The console arm of the rower ends at the top in an open, square-cut steel tube, right where people grab it. Close it neatly and safely.

The tube is 60 x 20 mm outside with 2 mm walls, 4 mm corner radii outside and 2 mm inside. A sleeve of 10.6 mm diameter, part of a neighbouring cover, crosses the tube's inside through its 20 mm thickness, on the centreline and 10 mm below the end. Your piece has to let it pass and may use it to stay in place. Above the tube there is no limit on height, but nothing may stand out past its 20 mm thickness: the cover, an oval one, lies flat on one broad face up to 18.5 mm above the end, and a phone holder on the other up to 31 mm. A peg of the holder also reaches 1 mm into the tube's inside, from 18.5 mm below the end downward.

Loads are a hand's grip or tug. Sweat, cleaner and daylight are the environment. Make 4,000 a year.

A sharp tube end within reach calls for a rounded plug. The visible part continues the tube's 60 x 20 mm outline and rises 30 mm in a half-round, with 4 mm radii on its edges.

Below it a plug of 55.7 x 15.7 mm enters the tube by 18 mm, with 0.15 mm of play on each side. An 11 mm hole crosses it 10 mm below the shoulder. Once the 10.6 mm sleeve is through, the cap can't be pulled off, so it needs no screw or glue of its own.

ABS, injection moulded, suits the light load. The piece is cored from below, which leaves about 3 mm at the crown, 4.5 mm at the broad faces and 2 mm in the plug. The mould parts at the shoulder, where the small gate sits too, and one slide forms the cross hole.

The model, in CadQuery:

```python
"""Arm cap."""

import cadquery as cq

DRAFT = 0.6
ARM_W = 60
ARM_T = 20
ARM_WALL = 2
HOLDER_DOWN = 10
SLEEVE_HOLE = 11


def block(w, t, z0, z1, r):
    """Extrudes a rounded oblong from z0 to z1; its sides lean in by the draft angle."""
    oblong = cq.Sketch().rect(w, t).vertices().fillet(r)
    return cq.Workplane("XY", origin=(0, 0, z0)).placeSketch(oblong).extrude(z1 - z0, taper=DRAFT)


body = (
    cq.Workplane("XY")
    .rect(ARM_W + 2, ARM_T)
    .extrude(40, taper=DRAFT)
    .intersect(cq.Workplane("XZ").circle(ARM_W / 2).extrude(ARM_W / 2, both=True))
    .edges("not <Z")
    .fillet(4)
)

# plug, pinned by the oval cover's sleeve
plug = block(ARM_W - 4.3, ARM_T - 4.3, 0, -18, ARM_WALL)
sleeve_hole = (
    cq.Workplane("XZ", origin=(0, 0, -HOLDER_DOWN))
    .circle(SLEEVE_HOLE / 2)
    .extrude(ARM_T / 2, both=True)
)

cavity = block(ARM_W - 9, ARM_T - 8.5, -20, 40, 1).intersect(
    cq.Workplane("XZ", origin=(0, 0, -20))
    .slot2D(40 + ARM_W - 6, ARM_W - 6, 90)
    .extrude(ARM_T, both=True)
)

result = body.union(plug).cut(sleeve_hole).cut(cavity)
```
